Four of these fasten a thin plastic dome to the flat metal frame of a robot's lid, so we need 400 a year. Each stands on the frame at an M4 × 8 screw, which comes up from below through 3 mm of metal and must be undone for repairs.

Measured level from the screw's axis, the dome's inner face is about 13 mm away at the frame and leans in over the block by 15°. The dome has to stay free of holes and screw heads here. Count on 100 N in any direction on one block, when somebody leans on the lid.

With no hole allowed in the dome, the block has to be bonded to its inside and take the screw from below. Printing in PA12 gives the leaning face directly.

That face runs from 13.1 mm off the screw at the foot to 8.7 mm at the top, 16 mm up, so it lies flat against the skin. At 20 mm wide it offers about 330 mm² of bond, and 100 N is then 0.3 MPa on average. But the screw holds the block at its foot, 11 mm inside the middle of that face and 8 mm below it, so the worst pull also bends the joint by 100 N × 13.5 mm = 1350 N mm. Over 20 × 16.6² / 6 = 920 mm³ that adds 1.5 MPa, so an edge of the bond may see up to 1.8 MPa. That calls for a structural adhesive on roughened nylon.

Nylon threads would wear out with repeated service, so a 5 mm hole, 9 mm deep, takes an M4 insert. The screw reaches 5 mm into it and has depth to spare. Behind the hole I keep 3.5 mm of wall, and slope the top away on the inner side, where it would add only powder and weight.

CAD program (CadQuery, mm):

```python
"""Dome block. Bonded inside the dome, with an insert for a screw from under the lid frame"""

import cadquery as cq

DOME_BLOCK_H = 16
DOME_BLOCK_FACE = (13.1, 8.7)

face = DOME_BLOCK_FACE

foot = (
    cq.Workplane("YZ")
    .polyline([(-6, 0), (face[0], 0), (face[1], DOME_BLOCK_H), (5, DOME_BLOCK_H), (-6, 10)])
    .close()
    .extrude(10, both=True)
    .cut(cq.Workplane("XY").circle(5 / 2).extrude(9))
)

result = foot
```
